An action camera on a drone's gimbal is tied down by a hook-and-loop strap, 20 mm wide and 1 mm thick, that comes up over its front, where the lens is. This part goes round the lens and joins the strap's upper and lower ends, so that the strap never crosses the picture. The lens barrel is up to 23 mm across, 14 mm below the camera's top. A metal bracket stands 15 mm to one side of the lens's centre. The strap is pulled tight by hand, to about 10 N. The part can touch the camera's face and must neither scratch it nor throw light into the lens. Some 1,500 are made a year.

The frame is flat and lies over the camera's front, reaching 5 mm past its top edge, so it can be cut from sheet with no mould. Black acetal, 2 mm thick, is softer than the camera's window and does not shine.

A 24 mm hole clears the largest barrel by 0.5 mm all round. Above and below it, 31 mm apart, are slots 22 mm long and 2 mm wide, where the strap's ends pass through and double back on themselves.

The bars outside the slots are 2.5 mm deep. The upper slot starts 0.5 mm above the camera's top, so there the strap pulls straight back and bends the bar across its 2 mm thickness. With 10 N spread along it, the bending stress is about 16.5 MPa (10 × 22/8 over 1.67 mm³). The lower bar is pulled in the frame's own plane and sees about 13 MPa (10 × 22/8 over 2.1 mm³). Both are well within acetal's strength. The same 2.5 mm is left between hole and slots, and at the sides of the hole. That makes the frame 29 mm wide, which stops 0.5 mm short of the bracket, and 38 mm high. Corners are rounded at 3 mm for fingers.

The part in OpenSCAD (millimetres):

```openscad
// Lens frame. Lies round the lens; the strap's two ends pull on its slots.

$fn = 96;

strap_w = 20;
lens_frame = [29, 38];  // for a lens barrel of up to 23
lens_hole = 24;
lens_frame_t = 2;
corner_r = 3;
slot_h = 2;

module rounded_rectangle(size, r) {
    offset(r = r)
        square([size[0] - 2 * r, size[1] - 2 * r], center = true);
}

module slot(centres, h) {
    hull()
        for (x = [-centres / 2, centres / 2])
            translate([x, 0])
                circle(d = h);
}

linear_extrude(height = lens_frame_t)
    difference() {
        rounded_rectangle(lens_frame, corner_r);
        circle(d = lens_hole);
        for (side = [-1, 1])
            translate([0, side * (lens_frame[1] - 7) / 2])
                slot(strap_w, slot_h);
    }
```
